Design the backing for a rubber safety edge that runs round the end of a transport robot. It joins the rim of a 5 mm steel floor plate, whose plan is an arc of R800 with its crest 456 mm from the robot's middle, then R45 corners from 18.6° on each side, then flanks at 22° that end 340 mm from the middle. The edge is 23 mm high, centred 19.5 mm above the plate's underside, and takes M4 screws at ±7° and ±15° along the arc; its one 4 mm lead comes through at 17°, on the robot's left at both ends, so on opposite sides of the part at front and rear. A removable cover begins 33 mm above the underside and slides off endways. The drives can push the robot against an obstacle with 1.7 kN, spread over at least 200 mm. Both ends get one, so 800 a year.

A strip that follows the floor plate's rim gives the edge a continuous seat. I cut it from 3 mm S235 by laser, roll it to the plan and weld it to the rim.

It's 32 mm high, from the plate's underside to 1 mm below the cover's lower lip. A height of 33 mm would leave no gap: with paint on its top, or welded on a little high, the strip would catch the cover as that slides off. The safety edge reaches up to 31 mm, so it keeps its full seat.

The push acts 14.5 mm above the plate's top face, so the strip bends as a short cantilever: 1,700 N x 14.5 mm / (200 x 3² / 6) = 82 MPa, well under the 235 MPa yield.

Four 4.5 mm holes take the edge's screws from inside, and two of 6.5 mm, one on each side, let the same part pass the lead at either end of the robot. They're drilled after rolling, so they point square to the arc. The ends are cut square to the flanks. Paint goes on with the frame.

The model, in FreeCAD:

```python
"""Bumper rail. x = 0 is the robot's middle; z = 0 is the ground, 25 below the floor plate's underside."""

import math
import FreeCAD as App
import Part
from FreeCAD import Vector

GROUND = 25
END_X, END_R, END_ANGLE, CORNER_R, FLANK_ANGLE, FLANK_X = 456, 800, 18.6, 45, 22, 340
COVER_Z = 58
COVER_PLAY = 1  # the cover slides off over the rail
RAIL_T = 3
BUMPER_Z = 33
BUMPER_H = 23
BUMPER_SCREWS, BUMPER_LEADS, LEAD_HOLE = (-15, -7, 7, 15), (-17, 17), 6.5  # degrees along the end's arc
CLEAR = {3: 3.4, 4: 4.5, 5: 5.5, 6: 6.6, 8: 9, 10: 11}


def polar(r, angle, x=0, y=0):
    return (x + r * math.cos(math.radians(angle)), y + r * math.sin(math.radians(angle)))


CORNER = polar(END_R - CORNER_R, END_ANGLE, END_X - END_R)


def flank_y(x, by=0):
    """Where the flank, moved inward, crosses x."""
    px, py = polar(CORNER_R - by, 90 - FLANK_ANGLE, *CORNER)
    return py + (px - x) * math.tan(math.radians(FLANK_ANGLE))


def nose(by=0):
    """The plan of an end, moved inward: its first point, its last point and the edges between them."""
    start = FLANK_X - by * math.sin(math.radians(FLANK_ANGLE))  # square ends

    def side(s):
        a, m, b = (Vector(x, s * y, GROUND) for x, y in (polar(CORNER_R - by, t, *CORNER) for t in (90 - FLANK_ANGLE, 45, END_ANGLE)))
        return Vector(start, s * flank_y(start, by), GROUND), a, m, b

    (p, a, m, b), (q, c, n, d) = side(1), side(-1)
    curves = [
        Part.LineSegment(q, c),
        Part.Arc(c, n, d),
        Part.Arc(d, Vector(END_X - by, 0, GROUND), b),
        Part.Arc(b, m, a),
        Part.LineSegment(a, p),
    ]
    return q, p, [curve.toShape() for curve in curves]


def bumper_screws(by, angles=BUMPER_SCREWS):
    """Places and outward directions along the end's arc."""
    return [(Vector(*polar(END_R - by, a, END_X - END_R), BUMPER_Z + BUMPER_H / 2), Vector(*polar(1, a), 0)) for a in angles]


def make_bumper_rail():
    outer_start, outer_end, outer = nose(-RAIL_T)
    inner_start, inner_end, inner = nose(0)
    plan = Part.Wire(
        outer
        + [Part.LineSegment(outer_end, inner_end).toShape()]
        + inner[::-1]
        + [Part.LineSegment(inner_start, outer_start).toShape()]
    )
    rail = Part.Face(plan).extrude(Vector(0, 0, COVER_Z - COVER_PLAY - GROUND))
    for at, way in bumper_screws(1):
        rail = rail.cut(Part.makeCylinder(CLEAR[4] / 2, RAIL_T + 2, at, way))
    for at, way in bumper_screws(1, BUMPER_LEADS):
        rail = rail.cut(Part.makeCylinder(LEAD_HOLE / 2, RAIL_T + 2, at, way))
    return rail


result = make_bumper_rail()
Part.show(result)
```
